Staff plug in the charger and start the robot at this panel, low on its back, where plugs are pushed in hard and shoes may hit it. With the top of the base plate and the robot's centre plane as datum, it closes a shell opening 108 mm wide that runs from 4 to 93 mm up, and holds three units on a line 70 mm up: a 20 mm charging socket 30 mm to the left, a 19 mm key switch with flats 16 mm apart 6 mm to the right, and a 12 mm push button 38 mm to the right. It stands on the plate, which ends about 4 mm ahead of the panel's outer face and has two tapped M4 holes for it, 16 mm ahead of that face and 20 mm to either side of the centre plane. It must bear a push of 100 N at any unit; 2,000 a year.

A plug pushes at the top of a panel that is held only at its foot, so stiffness decides. I use 2.66 mm steel sheet, laser cut and folded once into an L. The push gives 100 N × 67 mm = 6.7 N m at the bend. The foot bears it up to its two screws, where 107 mm of width is left beside the holes. That gives 53 MPa, and the sockets move about 0.4 mm. The same sheet in aluminium would move three times as far.

The face is 116 mm wide and ends 97 mm above the plate, so it laps about 4 mm behind the opening's sides and top and no gap shows. The foot takes two M4 screws, 40 mm apart.

Each hole is 0.4 mm larger than its unit. The key switch's hole has two flats, 16.4 mm apart, which take the key's torque, so the switch can't turn in the panel. Powder coating protects the steel from mop water and scuffs.

CAD program (FreeCAD, mm):

```python
"""Port panel. Stands on the base plate and closes the rear shell's pocket.

The origin is on the floor between the drive wheels, 42.35 below the top of the base plate; +x is the robot's right, +y its heading.
"""

import math

import FreeCAD as App
import Part
from FreeCAD import Vector

CLEARANCE = 33
WALL = 3
BASE_T = 6.35
PANEL_T = 2.66
FREE = {3: 3.4, 3.5: 3.9, 4: 4.5, 4.8: 5.5, 5: 5.5, 6: 6.6, 10: 10.5}  # clearance holes, ISO 273
SIDES = (1, -1)  # right, left
PORT_Y = -222
PORT_HIGH = 135
PORT_WIDTH = 108
CONTROL_Z = 112
CHARGE, KEY, BUTTON = (-30, 20), (6, 19), (38, 12)
KEY_FLATS = 16
PORT_FOOT, PORT_FOOT_HOLES = 24, [(s * 20, -206) for s in SIDES]
PLATE_Z = CLEARANCE + WALL
PLATE_TOP = PLATE_Z + BASE_T

turn, half = 2 * PANEL_T, PORT_WIDTH / 2 + 4
heel = PORT_Y + turn
toe = heel + PORT_FOOT
top = PORT_HIGH + 4
pivot = PLATE_TOP + turn


def point(y, z):
    """A point of the side profile."""
    return Vector(-half, y, z)


def bend(radius):
    """A quarter turn about the pivot, from the foot up to the panel."""
    d = radius * math.sqrt(0.5)
    return Part.Arc(point(heel, pivot - radius), point(heel - d, pivot - d), point(heel - radius, pivot)).toShape()


# foot, bend and panel in one side profile
outer = Part.makePolygon([point(PORT_Y, pivot), point(PORT_Y, top), point(PORT_Y + PANEL_T, top), point(PORT_Y + PANEL_T, pivot)])
foot = Part.makePolygon([point(heel, PLATE_TOP + PANEL_T), point(toe, PLATE_TOP + PANEL_T), point(toe, PLATE_TOP), point(heel, PLATE_TOP)])
profile = Part.Wire([bend(turn)] + outer.Edges + [bend(turn - PANEL_T)] + foot.Edges)
panel = Part.Face(profile).extrude(Vector(2 * half, 0, 0))

# round the free corners of the foot and of the panel
short = [e for e in panel.Edges if abs(e.Length - PANEL_T) < 1e-4]
panel = panel.makeFillet(3, [e for e in short if abs(e.CenterOfMass.y - toe) < 1e-4])
short = [e for e in panel.Edges if abs(e.Length - PANEL_T) < 1e-4]
panel = panel.makeFillet(4, [e for e in short if abs(e.CenterOfMass.z - top) < 1e-4])

holes = [Part.makeCylinder(FREE[4] / 2, PANEL_T + 2, Vector(x, y, PLATE_TOP - 1)) for x, y in PORT_FOOT_HOLES]
for x, d in (CHARGE, BUTTON):
    holes.append(Part.makeCylinder(d / 2 + 0.2, PANEL_T + 2, Vector(x, PORT_Y - 1, CONTROL_Z), Vector(0, 1, 0)))

key = Part.makeCylinder(KEY[1] / 2 + 0.2, PANEL_T + 2, Vector(KEY[0], PORT_Y - 1, CONTROL_Z), Vector(0, 1, 0))
flats = KEY_FLATS + 0.4
holes.append(key.common(Part.makeBox(flats, PANEL_T + 2, 2 * KEY[1], Vector(KEY[0] - flats / 2, PORT_Y - 1, CONTROL_Z - KEY[1]))))  # the flats take the key's torque

result = panel.cut(holes).removeSplitter()
Part.show(result)
```
